In an outrunner drone motor the bell joins the turning magnet ring to the shaft and the propeller.

Heights are from the arm's axis, upward.
- Magnet ring: 89 mm outside, 86 mm bore, top at 46.5, to be bonded concentric with the shaft.
- Shaft: 12 mm, pressed in from above, with a 16 mm head that rests on the bell's top at 48.
- Upper bearing: 12 mm bore; its inner ring, to be clamped by the bell, ends at 40, inside a fixed lip of 21 mm bore that reaches 42.
- Windings reach 43.5, beyond 28 mm radius.
- Propeller hub: flat on the top face, 86 x 30 mm with round ends, its length along 0°; four M3 screws on a 25 mm circle at 45°; two 12 mm bosses on its long axis reach 2 mm below the face at 29 mm radius.
- Torque to 6 N m, thrust to 150 N, 4,100 rpm. Cooling air must leave upward. 2,000 a year.

Magnets, shaft and bearing must share one axis at 4,100 rpm. So the bell is turned from 7075, with the ring's spigot and the shaft's seat cut in one chucking.

The spigot is 85.96 mm across and enters the ring by 2 mm, under a flange that covers its end. The shaft's seat is 11.96 mm for a press fit. A 15 mm nose reaches down through the fixed lip and bears on the bearing's inner ring only.

The web is 3.5 mm thick, which leaves 1 mm above the windings. Near the centre it thickens to 5 mm, so that the M3 threads have ten pitches.

There are six 20 mm windows on a 29 mm radius. Four let the air out; the hub covers the other two, which receive its bosses. The spokes between are 9 mm wide. At 6 N m each carries 6,000 / 29 / 6 = 34 N, so they have strength to spare.

The part in FreeCAD (millimetres):

```python
"""Rotor bell."""

import math
import FreeCAD as App
import Part
from FreeCAD import Vector

EDGE = 0.5  # lead-in chamfers
POD_TOP = 12
BEARING_W = 6
SPACER_L = 15.7
LOWER_BEARING_Z = POD_TOP + 0.3  # underside of the lower bearing
UPPER_BEARING_Z = LOWER_BEARING_Z + BEARING_W + SPACER_L
BELL_D, BELL_TOP, BELL_T, BELL_HUB_D, BELL_HUB_Z = 89, 48, 3, 34, 43
MAGNET_RING_Z, MAGNET_RING_H, MAGNET_RING_BORE = 18, 28.5, 86
WINDOWS, WINDOW_R, WINDOW_D = 6, 29, 20
SHAFT_SEAT = 11.96
ABUTMENT_D = 15
HUB_PCD = 25
LIP_Z = UPPER_BEARING_Z + BEARING_W
BELL_RIM_Z = MAGNET_RING_Z + MAGNET_RING_H
BELL_OUTSIDE = [(ABUTMENT_D, LIP_Z), (ABUTMENT_D, BELL_HUB_Z), (BELL_HUB_D, BELL_HUB_Z), (BELL_HUB_D + 3, BELL_TOP - BELL_T - EDGE),
                (MAGNET_RING_BORE - 0.04, BELL_TOP - BELL_T - EDGE), (MAGNET_RING_BORE - 0.04, BELL_RIM_Z), (BELL_D, BELL_RIM_Z),
                (BELL_D, BELL_TOP)]
BELL_INSIDE = [(SHAFT_SEAT, LIP_Z), (SHAFT_SEAT, BELL_TOP - EDGE), (SHAFT_SEAT + 2 * EDGE, BELL_TOP)]
DOWN = Vector(0, 0, -1)


def ring_of(radius, count, start=45):
    return [(radius * math.cos(a), radius * math.sin(a)) for a in (math.radians(start + 360 * k / count) for k in range(count))]


def half_section(outside, inside):
    """What is revolved to give a round piece."""
    points = [Vector(d / 2, 0, z) for d, z in [*outside, *inside[::-1]]]
    return Part.Face(Part.makePolygon([*points, points[0]]))


def rod(at, along, d, length):
    return Part.makeCylinder(d / 2, length, Vector(*at), along)


bell = half_section(BELL_OUTSIDE, BELL_INSIDE).revolve(Vector(0, 0, 0), Vector(0, 0, 1), 360)
holes = []
for x, y in ring_of(HUB_PCD / 2, 4):
    holes.append(rod((x, y, BELL_TOP), DOWN, 3, BELL_TOP - BELL_HUB_Z))
for x, y in ring_of(WINDOW_R, WINDOWS, 0):
    holes.append(rod((x, y, BELL_TOP), DOWN, WINDOW_D, 2 * BELL_T))

result = bell.cut(holes).removeSplitter()
Part.show(result)
```
